This cover closes the cable box on a robot's elbow and carries its connectors. Positions are (x, z) in mm from the conduit gland's centre, seen from inside the box with x to the right and z up.

1. Box rim, outer corners: (-52, 72), (-8, 72), (33, 2), (26, -26). It joins a lower bay from x -78 to -36, z -37 to 23.
2. Rim threads, M4: (-44, 64), (-13, 64), (6, 32), (20.5, -18.5), (-28, -19), (-72, -11).
3. Fittings from outside, sealed by O-rings: gland M32x1.5 at (0, 0) with a lock nut inside, user socket M20x1 at (-58, 5), air union M14x1 at (-57, -23).
4. Two harness plugs hang inside at (-26, 48) and (-26, 30), each on two M4 screws 26 apart in x.
5. An earth point inside for an M5 lug, on bare metal.
6. A gasket, 1.2 fitted, lies under it. IP54.
7. 400 a year.

Everything that enters the box hangs on this plate, so the threads set its thickness. I take 5 mm of aluminium 5052: five turns for the M14 and M20 fittings and six for the M5 earth screw. The M32 gland gets only three turns, but its lock nut backs them.

The outline follows the rim and the lower bay in one piece, so that one gasket seals both. Laser cutting makes this odd shape without a tool. The threads are tapped afterwards, and the six rim holes and four plug holes are plain, 4.5 mm.

The earth thread sits at (-25, 15), between the plugs and the gland. Powder coating would insulate it, so a spot of 14 mm round it is masked, as are the threads.

With plain screws the cover would miss IP54: five holes inside the gasket's seal would let splashes through. They are the four plug holes, 0.5 mm wider than their M4 screws, and the earth thread, which goes right through the plate. So I put a rubber-bonded M4 sealing washer, 1 mm thick, under the head of each plug screw; through washer and plate, an M4x12 screw still reaches 6 mm into its plug. The M5 earth screw has a sealing patch on its thread; the lug still earths through the bare spot. That closes all five.

The model, in CadQuery:

```python
"""Cable box cover, drawn flat: x is the brief's x - 140 and y is its z + 116, so the gland is at (-140, 116). The outer face is at z = 0, the inner face at z = 5."""

import cadquery as cq

CLEAR = {3: 3.4, 4: 4.5, 5: 5.5, 6: 6.6, 8: 9, 10: 11, 12: 13.5, 16: 17.5}

GLAND = (32, 1.5)
SOCKET = (20, 1)
UNION = (14, 1)
JUNCTION = (36, 16, 22, 26)  # harness plug pair: long, wide, high, between its screws
SIDE_BOX = [(-192, 188, 12), (-148, 188, 12), (-107, 118, 12), (-114, 90, 12), (-192, 90, 12)]
ELBOW_GLAND, ELBOW_SOCKET, ELBOW_UNION, ELBOW_JUNCTIONS = (-140, 116), (-198, 121), (-197, 93), [(-166, 164), (-166, 146)]
COVER_EARTH = (-165, 131), 225  # inside the cable box cover: place, and the angle of its terminal
BOX_COVER_EDGE = [*SIDE_BOX[:4], (-176, 90, 0), (-182, 79, 12), (-218, 79, 19), (-218, 139, 19), (-192, 139, 0)]
BOX_COVER_SCREWS = [(-184, 180), (-153, 180), (-134, 148), (-119.5, 97.5), (-168, 97), (-212, 105)]
ELBOW_JUNCTION_SCREWS = [(u + s * JUNCTION[3] / 2, v) for u, v in ELBOW_JUNCTIONS for s in (-1, 1)]

thickness = 5
holes = [(BOX_COVER_SCREWS + ELBOW_JUNCTION_SCREWS, CLEAR[4])]  # sealing washers under the heads shut the plug holes
threads = [  # a sealing patch on its screw shuts the earth thread
    (COVER_EARTH[:1], 5),
    ([ELBOW_GLAND], GLAND[0]),
    ([ELBOW_SOCKET], SOCKET[0]),
    ([ELBOW_UNION], UNION[0]),
]

part = cq.Workplane("XY").polyline([(x, y) for x, y, _ in BOX_COVER_EDGE]).close().extrude(thickness)
for radius in (12, 19):
    corners = [(x, y) for x, y, r in BOX_COVER_EDGE if r == radius]
    part = (
        part.edges("|Z")
        .filter(lambda e: (round(e.Center().x, 3), round(e.Center().y, 3)) in corners)
        .fillet(radius)
    )

for spots, d in holes + threads:
    part = part.pushPoints(spots).circle(d / 2).cutThruAll()

result = part
```
